- Carries the focusing lens of a small laser and is screwed in or out to set the focus, then locked. Needed: 10,000 a year.
- Datum: the lower face of the brass holder it screws into, heights upward.
- Holder: M9 x 0.5 thread, 10 mm deep. The front of the diode's can is at 10.5 mm.
- Lens: 7 mm across, cemented by its rim, which is 1.5 mm thick. The flat side faces up to the diode; the curved side bulges 1.5 mm below the rim and is 6.4 mm across where it leaves it.
- The rim's lower face belongs at 4.5 mm, with at least 0.4 mm of adjustment upward.
- Light leaves downward to a focus about 40 mm below the datum. The beam needs 6 mm clear.
- It is turned by fingers. Below the holder there is 20 mm of free height and 40 mm of width.
- Smoke and warm air surround it.

Lens seat, thread and shoulder have to run true, and all can be turned from brass rod in one chucking.

The threaded part is 8 mm long. Its upper end has a 7.1 mm seat, 3 mm deep, so the lens rim rests 5 mm above the shoulder and its flat face lies 1.5 mm below the barrel's end, protected. The bore below is 6.6 mm. It clears the beam and leaves a ledge 0.25 mm wide for the rim. The lens's bulge is 6.4 mm across, and the lens can shift 0.05 mm to each side in its seat, so in a 6.4 mm bore it could ride on the bore's edge and tilt. The wider bore leaves the bulge at least 0.05 mm of clearance.

With the rim at 4.5 mm the shoulder stands 0.5 mm off the holder. That is one full turn of adjustment inward. The barrel's end is then at 7.5 mm, 3 mm from the diode.

A relief 2 mm long and 8.2 mm across gives the threading tool its run-out at the shoulder. The remaining 6 mm of thread makes 12 turns. The nose, 14 mm across and 10 mm long, gives the fingers a hold and shades the lens from smoke.

The part in build123d (millimetres):

```python
"""Lens barrel, nose down. Heights count from its shoulder, which stands 0.5 mm below the brief's datum when the lens is in place."""

from build123d import *

LENS_THREAD = 9
LENS_D = 7
LENS_SEAT = 3
BARREL_L = 8
BEAM_D = 6.4  # the lens's bulge, where it leaves the rim
NOSE_D = 14
NOSE_L = 10
RELIEF_W = 2
RELIEF_DEEP = 0.4
LENS_BORE = LENS_D + 0.1
BEAM_BORE = BEAM_D + 0.2  # clears the bulge wherever the lens lies in its seat


def turned(outline):
    """A piece revolved about z from (radius, height) corners."""
    with BuildPart() as piece:
        with BuildSketch(Plane.XZ):
            Polygon(*outline, align=None)
        revolve(axis=Axis.Z)
    return piece.part


nose, thread, seat = NOSE_D / 2, LENS_THREAD / 2, LENS_BORE / 2

result = turned([(BEAM_BORE / 2, -NOSE_L), (nose - 0.5, -NOSE_L), (nose, 0.5 - NOSE_L), (nose, 0), (thread - RELIEF_DEEP, 0), (thread - RELIEF_DEEP, RELIEF_W), (thread, RELIEF_W), (thread, BARREL_L - 0.4),
               (thread - 0.4, BARREL_L), (seat, BARREL_L), (seat, BARREL_L - LENS_SEAT), (BEAM_BORE / 2, BARREL_L - LENS_SEAT)])
```
